An upright flight tube in a mass spectrometer is closed at its foot by a cap, on which the ion mirror is built. The datum is the centre of the cap's upper face.

- The tube's flange is 260 mm across and 15 mm thick. Eight M6 × 25 screws come down through it at radius 122 mm, the first at 22.5°. The seal is a 220 × 3 mm O-ring.
- The mirror weighs about 4 kg with its liner. Three M4 PEEK rods at radius 85 mm, at 0°, 120° and 240°, hold it down and reach 8 mm into the cap.
- A high-voltage feedthrough enters from below, 45 mm from the centre at 180°. Its thread is M16, 20 mm long, with a seal under its hexagon.
- Outside is air at 0.1 N/mm², inside high vacuum. The mirror must stay square to the tube when the air is pumped out.
- We build 150 a year.

Air pushes on the cap with 0.1 N/mm² × 38,000 mm² = 3.8 kN, so stiffness under the mirror matters more than strength. A solid aluminium disc, 260 mm across and 15 mm thick, is turned with its seal groove and then drilled.

As a plate supported at the seal it is stressed to about 1.24 × 0.1 × 110² / 15² = 7 MPa, perhaps double that beside the feedthrough's hole. The alloy yields at some 275 MPa. The middle bows by about 0.04 mm. The three rods stand at one radius and rise nearly alike, so the mirror stays square.

The groove is 2.4 mm deep and squeezes the 3 mm ring by 20%. The M6 threads lie outside it and may run right through. The rods' M4 holes lie inside the vacuum, so they stop at 11 mm and leave 4 mm of metal. The feedthrough's M16 hole goes through, and its own seal closes it.

The model, in build123d:

```python
"""End cap."""

from functools import cache
from math import cos, radians, sin
from build123d import *

Z = Vector(0, 0, 1)
CUT = Mode.SUBTRACT


def circle(radius, count, start=0):
    return [(radius * cos(radians(start + 360 * k / count)), radius * sin(radians(start + 360 * k / count))) for k in range(count)]


def at_z(points, z):
    return [(x, y, z) for x, y in points]


FLIGHT_D = 220
FLANGE_D = 260
FLANGE_HIGH = 15
FLIGHT_BOLTS = circle(122, 8, 22.5)
MIRROR_RODS = circle(85, 3, 0)
MIRROR_PORT = (-45, 0)


def box(x0, x1, y0, y1, radius=0):
    return [(x0, y0, radius), (x1, y0, radius), (x1, y1, radius), (x0, y1, radius)]


def outline(corners):
    """A sketch from corners (x, y) or (x, y, radius)."""
    with BuildSketch(mode=Mode.PRIVATE) as sketch:
        Polygon(*[corner[:2] for corner in corners], align=None)
        for x, y, radius in (corner for corner in corners if any(corner[2:])):
            fillet(sketch.vertices().sort_by_distance((x, y))[0], radius)
    return sketch.sketch


def spin(profile, mode=Mode.ADD):
    """Revolves corners (r, z) about z."""
    revolve(Plane.XZ * outline(profile), Axis.Z, mode=mode)


def boss(points, way, diameter, length, mode=Mode.ADD):
    with Locations(*[Plane(point, z_dir=way) for point in points]):
        Cylinder(diameter / 2, length, align=(Align.CENTER, Align.CENTER, Align.MIN), mode=mode)


def drill(points, way, diameter, depth):
    boss(points, way, diameter, depth, CUT)


def gland(points, way, bore, cord):
    """Face groove that squeezes an O-ring by a fifth; the ring sits on its inner wall."""
    with Locations(*[Plane(point, z_dir=way) for point in points]):
        add(make_sleeve(bore + 2.9 * cord, bore + 0.1 * cord, 0.8 * cord), mode=CUT)


@cache
def make_sleeve(outer, inner, length):
    with BuildPart() as part:
        spin(box(inner / 2, outer / 2, 0, length))
    return part.part


with BuildPart() as part:
    boss([(0, 0, 0)], -Z, FLANGE_D, FLANGE_HIGH)
    gland([(0, 0, 0)], -Z, FLIGHT_D, 3)
    drill(at_z(FLIGHT_BOLTS, 0), -Z, 6, FLANGE_HIGH)
    drill(at_z(MIRROR_RODS, 0), -Z, 4, 11)
    drill(at_z([MIRROR_PORT], 0), -Z, 16, FLANGE_HIGH)

result = part.part
```
